Background: the connector housing of a robot tool changer has a shallow recess on top, which needs a neat, flat cover around two round connectors. The cover also gives the type label, 0.1 mm thick, a place.

- Datum: changer axis, coupling face z = 0, front towards -y.
- Recess floor at z = -2.2, 43 mm wide, open to the 90 mm radius rim in front.
- Behind, the plate meets the wall of the body's pocket at y = -42.5, whose corners have a 2.6 mm radius.
- Two connector shells, 17 mm across, stand on the recess floor at (±11.5, -55) and are fitted after the plate.
- The robot half comes down to z = 0 and must not touch it.
- No load; dust and splashes. 200 a year.

The plate carries nothing, so its thickness follows from the gap. At 1.9 mm on a floor 2.2 mm down, with 0.05 mm of tape beneath it, its top is 0.25 mm below the coupling face. The label takes 0.1 mm of that, and the robot half passes 0.15 mm clear.

It is aluminium 5052-H32 sheet, milled flat on a spoil board, tumbled and anodised black. Milling holds the edges well enough for a play of only 0.15 mm a side, so the joint around it looks even. The front follows the changer's round rim, and the rear corners have a 2.45 mm radius to fit inside those of the pocket.

Two holes of 17.3 mm let the shells pass and seat on the housing itself. They therefore don't clamp the plate, and it needs some other hold. Acrylic transfer tape, 0.05 mm thick, does that without screw heads on a surface that has no height to spare. Foam tape is too thick here: it would lift the plate into the robot half.

The model, in FreeCAD:

```python
"""Top plate. z = 0 is its underside, at the recess floor 2.2 mm below the coupling face; x and y are the changer's."""

import FreeCAD as App
import Part
from FreeCAD import Vector

BODY_D = 180
TOP_W = 43
TOP_BACK = -42.5
TOP_R = 2.6
TOP_T = 1.9
TOP_PLAY = 0.15
FACE_AT = [(-11.5, -55), (11.5, -55)]
SHELL_D = 17
TOP_HOLE = SHELL_D + 2 * TOP_PLAY


def inside_rim(shape):
    return shape.common(Part.makeCylinder(BODY_D / 2, TOP_T))


x, y, radius = TOP_W / 2 - TOP_PLAY, TOP_BACK - TOP_PLAY, TOP_R - TOP_PLAY
plate = Part.makeBox(2 * x, y + BODY_D, TOP_T, Vector(-x, -BODY_D, 0))
corners = [
    e for e in plate.Edges
    if abs(abs(e.CenterOfMass.x) - x) < 1e-4 and abs(e.CenterOfMass.y - y) < 1e-4
    and abs(e.CenterOfMass.z - TOP_T / 2) < 1e-4
]
plate = inside_rim(plate.makeFillet(radius, corners))
for hole_x, hole_y in FACE_AT:
    plate = plate.cut(Part.makeCylinder(TOP_HOLE / 2, TOP_T + 2, Vector(hole_x, hole_y, -1)))

result = plate.removeSplitter()
Part.show(result)
```
